Background: in a wire feeder two levers, one above the other as mirror images, press rollers onto the wire. One sprung tie rod pulls both. Datum: the upper lever's pivot, x away from the wire, y up.

- Pivot pin 10.04 mm, with 16.0 mm between its collar and its washer.
- The roller is a 30 mm ball bearing on an M10 screw, at (-13, -38.9), beside the lever. It must press towards -x with 500 N.
- The M8 tie rod runs along y at x 47. Its 16 mm washer pushes down at y -24. The rod must swing out towards +x to free the levers.
- A ring nut, 50 across, turns at (-54, -38.9) on the lever's level. Without wire the roller moves 3 mm nearer to it; nothing may touch.
- A cast, painted boss of the housing reaches 9 mm up into the lever's level. There its side is at x -15 and its underside at y -9, with a corner of radius 4 between them. The lever may not touch it either.
- One piece should serve above and below. 800 a year.

Moments about the pivot come first: 500 N x 38.9 mm against an arm of 47 mm asks 414 N of the tie rod. The lever is an elbow, with one leg down to the roller and one out to the rod.

It is milled from flat S235 bar, 15.8 thick, which leaves 0.2 mm of play on the pin. The roller's leg is 21 wide. Its ends are rounded to 11.5 mm about the holes, but on the wire's side a flat runs over its full length, 9.5 mm from the line between them. A plain leg, 23 wide, would pass the corner of the housing's boss by only 0.9 mm, and by 0.03 without wire, so paint or a rough casting would make it touch. The flat leaves 2.9 mm there, or 2 without wire, and 4.5 mm of wall beside the M10 hole. The leg clears the ring nut by 5.1 mm, or 1.7 when there is no wire. The rod's leg is 12 deep. Near the elbow 414 N on 45 mm gives 49 MPa, so mild steel is enough.

The end of that leg is a fork, 8.6 wide and open outward, so the rod swings out without being unscrewed. The shape is the same on both sides of its middle plane and the M10 hole is tapped right through, so the lower lever is this piece turned over. Zinc plating keeps off rust.

CAD program (build123d, mm):

```python
"""Pressure lever. About its pivot and its middle plane; the lower lever is the same piece turned over."""

import math
from build123d import *

Z = Vector(0, 0, 1)
LOW = (Align.CENTER, Align.CENTER, Align.MIN)
FEED_MODULE = 2
FEED_TEETH = 25
FEED_SPREAD = 40
FEED_CENTRES = FEED_MODULE * FEED_TEETH
ROLL_V = FEED_CENTRES * math.sin(math.radians(FEED_SPREAD))
PRESSURE_U = 17
PIVOT_UV = (30, 71)
TIE_UV = (77, 41)
LEVER_T = 15.8
LEVER_PAD = 12
LEVER_BORE = 10.1
LEVER_FLAT = 9.5  # from the line between the holes to the leg's edge on the wire's side


def at(point, way=Z, toward=None):
    """A place with its z along way and its x toward."""
    return Plane(point, x_dir=toward, z_dir=way).location


def drill(points, way, d, depth):
    with Locations(*[at(p, way) for p in points]):
        Cylinder(d / 2, depth, align=LOW, mode=Mode.SUBTRACT)


roll, tie = (PRESSURE_U - PIVOT_UV[0], ROLL_V - PIVOT_UV[1]), (TIE_UV[0] - PIVOT_UV[0], TIE_UV[1] - PIVOT_UV[1])
with BuildPart() as lever:
    with BuildSketch() as outline:
        SlotArc(Line((0, 0), roll, mode=Mode.PRIVATE), 23)
        with Locations((tie[0] / 2 + 1, tie[1])):
            RectangleRounded(tie[0] + 22, LEVER_PAD, 3)
        fillet([v for v in outline.vertices() if 0 < v.X < 8 and abs(abs(v.Y - tie[1]) - LEVER_PAD / 2) < 0.01], 5.5)
    extrude(amount=LEVER_T / 2, both=True)
    with Locations(at((0, 0, 0), Z, (*roll, 0)) * Pos(0, -LEVER_FLAT, 0)):  # flat that clears the housing's boss
        Box(120, 10, 2 * LEVER_T, align=(Align.CENTER, Align.MAX, Align.CENTER), mode=Mode.SUBTRACT)
    drill([(0, 0, -LEVER_T / 2), (*roll, -LEVER_T / 2)], Z, 10, LEVER_T)
    drill([(0, 0, -LEVER_T / 2)], Z, LEVER_BORE, LEVER_T)
    with BuildSketch(Plane.XZ.offset(-tie[1])):  # fork for the tie rod
        with Locations((tie[0] + 6, 0)):
            SlotCenterToCenter(20, 8.6)
    extrude(amount=LEVER_PAD, both=True, mode=Mode.SUBTRACT)

result = lever.part
```
